At the front of a walking trainer's hip arm, a box section has to end in a joint for the leg. The datum is the hip axis and the arm's upright middle plane.
- The box is aluminium, 40 wide and 60 mm high with 4 mm walls. It ends 80 mm behind the axis, with its middle 75 mm above it.
- The hip disc's flat neck lies 7.5 mm inboard of the middle plane. It is 46 mm wide and reaches from 58 to 114 mm above the axis. Four M8 screws come from inboard, at ±12 mm and at 73 and 100 mm up.
- The leg's housing turns about the axis with a radius of 55 mm, just outboard.
- A grip's prop rests on top, level with the box, on two M8 screws 54 and 71 mm behind the axis. It brings 1.2 kN down, up to 121 mm outboard.
- The patient's foot brings 1,000 N, 117 mm inboard.
- 240 a year.

The part changes from a 40 mm wide box to a flat joint face within about 100 mm, and must weld to the box. I mill it from one block of 6061-T6.

The rear 35 mm is solid, 40 mm wide, and closes the box with a matching 40 × 60 mm end face. The solid also gives the prop's two M8 screws 17 mm of thread, which the box's 4 mm wall couldn't.

Ahead of it a tongue 15 mm thick runs to the disc's neck. It lies on the middle plane, so its inboard face meets the neck at 7.5 mm. Its underside lies 58 mm above the axis, where the disc's neck begins. The four M8 threads go right through it.

The foot's 117 N m twists the tongue. At its lowest section, 47 × 15 mm, that makes about 117,000/(0.27 × 47 × 15²) = 41 MPa of shear, which 6061-T6 bears easily.

The model, in build123d:

```python
"""Hip arm neck. Closes the tube and reaches the hip disc with a tongue. Its origin lies on the hip axis; x runs back to the box."""

from build123d import *

HIP_X = 262
HIP_Z = 925
ARM_X, ARM_Z, ARM_T, ARM_HEAD = 252, 1000, 15, (45, 80)  # the last: the neck's thick end, behind the hip axis
ARM_TUBE = (40, 60, 4)
PROP_SCREWS = 17
JAW_HALF = 23
NECK_STEP = {"hip": (58, ARM_X - ARM_T / 2 - HIP_X), "knee": (70, -13)}
NECK_TOP = 114
NECK_SCREWS = {"hip": [(x, y) for x in (-12, 12) for y in (73, 100)], "knee": [(0, 81), (0, 103)]}
PITCH = {3: 0.5, 4: 0.7, 5: 0.8, 6: 1, 8: 1.25, 10: 1.5, 12: 1.75, 16: 2}
CORE = {3: 2.5, 4: 3.3, 5: 4.2, 6: 5, 8: 6.8, 10: 8.5, 12: 10.2, 16: 14}
HANDS = {1: "Left", -1: "Right"}


def spots(way, level, points):
    """Places on the face that looks along way ("+X" to "-Z") at that level; points give the other two coordinates."""
    k = "XYZ".index(way[1])
    normal = [float(way[0] + "1") * (i == k) for i in range(3)]
    return [Location(Plane((*p[:k], level, *p[k:]), x_dir=(0, 1, 0) if k == 0 else (1, 0, 0), z_dir=normal)) for p in points]


def turned(profile):
    """A solid of revolution about z from its (r, z) corners."""
    with BuildPart() as part:
        with BuildSketch(Plane.XZ):
            with BuildLine():
                Polyline(*profile, close=True)
            make_face()
        revolve(axis=Axis.Z)
    return part.part


def sink(places, profile):
    """Cuts a stepped hole, given by its (r, z) corners below the face, at each place."""
    tool = turned([(0, 0), *profile, *([(0, profile[-1][1])] if profile[-1][0] else [])])
    add([place * tool for place in places], mode=Mode.SUBTRACT)


def tap(places, m, depth, blind=True):
    """Tapped holes; a blind one is drilled three pitches deeper."""
    r, floor = CORE[m] / 2, -depth - 3 * PITCH[m]
    sink(places, [(m / 2, 0), (m / 2, -depth), *([(r, -depth), (r, floor), (0, floor - 0.6 * r)] if blind else [])])


def rounded(corners, radius):
    """A polygon with rounded corners; a third number is that corner's own radius."""
    with BuildSketch() as sketch:
        with BuildLine():
            Polyline(*[c[:2] for c in corners], close=True)
        make_face()
        for c in corners:
            if r := (c[2] if len(c) > 2 else radius):
                fillet(sketch.vertices().sort_by_distance((*c[:2], 0))[0], r)
    return sketch.sketch


def cuboid(x, y, z, mode=Mode.ADD):
    """A block between the given pairs of coordinates."""
    with Locations((sum(x) / 2, sum(y) / 2, sum(z) / 2)):
        Box(abs(x[1] - x[0]), abs(y[1] - y[0]), abs(z[1] - z[0]), mode=mode)


def prism(sketch, plane, low, high, mode=Mode.ADD):
    """Extrudes a sketch between two levels of a plane."""
    extrude(plane.offset(low) * sketch, amount=high - low, dir=plane.z_dir, mode=mode)


def prop_screws():
    return [sum(ARM_HEAD) / 2 + s * PROP_SCREWS / 2 for s in HANDS]


(front, end), low, half = ARM_HEAD, NECK_STEP["hip"][0], ARM_TUBE[0] / 2
bottom, top = (ARM_Z - HIP_Z + s * ARM_TUBE[1] / 2 for s in (-1, 1))
outline = [(-JAW_HALF, low, 2), (front + 5, low, 20), (end, bottom, 0), (end, top, 0), (front - 5, top, 10), (JAW_HALF + 2, NECK_TOP, 10), (-JAW_HALF, NECK_TOP, 6)]
with BuildPart() as neck:
    prism(rounded(outline, 0), Plane.XY, -half, half)
    for s in HANDS:
        cuboid((-JAW_HALF, front), (0, NECK_TOP), (s * ARM_T / 2, s * half), Mode.SUBTRACT)
    tap(spots("+Z", ARM_T / 2, NECK_SCREWS["hip"]), 8, ARM_T, blind=False)
    tap(spots("+Y", top, [(x, 0) for x in prop_screws()]), 8, 17)

result = neck.part
```
